- Bearing pad under the cam of a lever latch that locks a drone's folding arm.
- Datum: the latch bolt's axis, where it meets the arm's aluminium lug.
- Lug face: 38 mm high. It ends 10 mm outboard of the datum; a carbon tube's surface begins 14 mm inboard. Two M3 threads lie 10.5 mm inboard, 12 mm apart.
- Bolt: 6 mm. It swings into an open slot 7 mm wide from the outboard side.
- Cam: aluminium, 10 mm radius, two cheeks 7.7 mm wide with 14.6 mm between them. It turns under load each time the latch is shut.
- Pull when shut: 2.4 kN. The bolt must not creep out of its slot.
- Grit and rain. 400 a year.

The cam would gall and dent an aluminium lug, so a replaceable pad takes the rubbing. Phosphor bronze with grease runs well against hard aluminium. The pad is milled.

A flat pad would touch the cam along a thin line. A hollow of 15 mm radius under the 10 mm cam raises the effective radius from 10 to 1 / (1/10 − 1/15) = 30 mm. Contact pressure falls with its square root, to 58% of the flat pad's. The hollow also centres the cam, which keeps the bolt in its slot.

The pad is 30 mm high, so both cheeks bear over their full width. It is 22.5 mm wide and stops 0.5 mm short of the carbon tube and 1 mm inside the lug's edge. It is 4.4 mm thick, with 3 mm left under the hollow.

The 7 mm slot is open outboard like the lug's. Both M3 holes are on the inboard side, clear of slot and hollow; they only locate the pad, since the cam presses it home.

The part in FreeCAD (millimetres):

```python
"""Cam saddle. Greased bronze. Its hollow beds the cam, and keeps the swing bolt in its slot.

The datum, where the bolt's axis meets the lug, lies at (98, -35, 0). x points out of the lug toward the cam, y inboard to the carbon tube."""

import FreeCAD as App
import Part
from FreeCAD import Vector

TUBE_D = 42
CLEAR = {3: 3.4, 4: 4.5, 5: 5.5, 6: 6.6}
NECK_END = 98
LATCH_Y = -35
LUG_Y = -45
LUG_SLOT = 7
LEVER_Z = 15
SADDLE_R, SADDLE_FLOOR, SADDLE_T, SADDLE_SCREWS = 15, 3, 4.4, [(-24.5, -6), (-24.5, 6)]
X = Vector(1, 0, 0)


def block(x0, x1, y0, y1, z0, z1):
    return Part.makeBox(x1 - x0, y1 - y0, z1 - z0, Vector(x0, y0, z0))


def bore(d, at, along, depth):
    return Part.makeCylinder(d / 2, depth, at, along)


def bolt_way():
    r = LUG_SLOT / 2
    inner, outer = LATCH_Y + 1, LUG_Y - 9
    a = Vector(NECK_END, outer, -r)
    b = Vector(NECK_END, inner, -r)
    c = Vector(NECK_END, inner, r)
    d = Vector(NECK_END, outer, r)
    wire = Part.Wire([
        Part.LineSegment(a, b).toShape(),
        Part.Arc(b, Vector(NECK_END, inner + r, 0), c).toShape(),
        Part.LineSegment(c, d).toShape(),
        Part.LineSegment(d, a).toShape(),
    ])
    return Part.Face(wire).extrude(X * SADDLE_T)


saddle = block(NECK_END, NECK_END + SADDLE_T, LUG_Y + 1, -TUBE_D / 2 - 0.5, -LEVER_Z, LEVER_Z)
saddle = saddle.cut(bore(2 * SADDLE_R, Vector(NECK_END + SADDLE_FLOOR + SADDLE_R, LATCH_Y, -LEVER_Z), Vector(0, 0, 1), 2 * LEVER_Z))
saddle = saddle.cut(bolt_way())
for y, z in SADDLE_SCREWS:
    saddle = saddle.cut(bore(CLEAR[3], Vector(NECK_END, y, z), X, SADDLE_T))

result = saddle.removeSplitter()
Part.show(result)
```
